A painter hangs this in a 20 litre pail, about 400 mm deep, and a paint sprayer draws up to 9 L/min through it. A hose of 1-1/2 in bore is clamped over one end with 35 mm of lap, and a strainer with an M38 × 1.5 thread screws 14 mm onto the other. On the move it is stowed on the cart. Measured from the hose end, which then points straight up, the strainer end lies 481 mm behind, 182 mm higher and 36 mm outboard. On the way the tube should rest on a 42 mm frame tube that rises rearward at 24.5 degrees, its axis passing 81 mm behind, 226 mm below and 9 mm outboard of the hose end. It stands in solvents and in water-based paint, and 600 are needed a year.

One bend is enough: a short leg for the hose and a long one for the pail. The long leg has 524 mm of straight tube, so it reaches the bottom of a 400 mm pail with the bend above the rim.

The tube is stainless 304, 38 mm outside, which fits the hose and takes the strainer's thread directly. A 2 mm wall leaves metal under that thread. The 34 mm bore keeps the average flow slow: 9 L/min over 908 mm² is under 0.2 m/s, which helps thick paint.

The tube turns through about 132 degrees at a radius of 57 mm, one and a half diameters, and is bent on a mandrel so that the thin wall stays round. At that radius the underside of the bend comes down onto the frame tube when stowed, while both ends reach their places. The short leg keeps 130 mm straight, ample for the 35 mm of hose and its clamp.

CAD program (CadQuery, mm):

```python
"""Suction tube, as stowed: X points outboard, Y rearward and Z up.

The origin is where the axes of the two legs meet, 259.5 mm straight below the hose end.
SUCTION itself is measured from the ground under the middle of the cart's axle.
"""

import math

import cadquery as cq

SUCTION_D = 38
SUCTION_WALL = 2
SUCTION_BEND = 57
SUCTION = [(165, -240, 348), (165, -240, 88.5), (201, 241, 530)]  # stowed, its bend on the frame tube; in use the hose lets it into the pail


def bent(points, radius):
    """A path through three points, its corner rounded to the radius."""
    start, corner, end = points
    a = (start - corner).normalized()
    b = (end - corner).normalized()
    half = a.getAngle(b) / 2
    reach = radius / math.tan(half)
    p = corner + a * reach
    q = corner + b * reach
    middle = corner + (a + b).normalized() * (radius / math.sin(half) - radius)
    return cq.Wire.assembleEdges(
        [
            cq.Edge.makeLine(start, p),
            cq.Edge.makeThreePointArc(p, middle, q),
            cq.Edge.makeLine(q, end),
        ]
    )


points = [cq.Vector(*p) - cq.Vector(*SUCTION[1]) for p in SUCTION]

# the first leg is upright, so the ring lies flat at its top
result = (
    cq.Workplane("XY", origin=points[0].toTuple())
    .circle(SUCTION_D / 2)
    .circle(SUCTION_D / 2 - SUCTION_WALL)
    .sweep(bent(points, SUCTION_BEND))
)
```
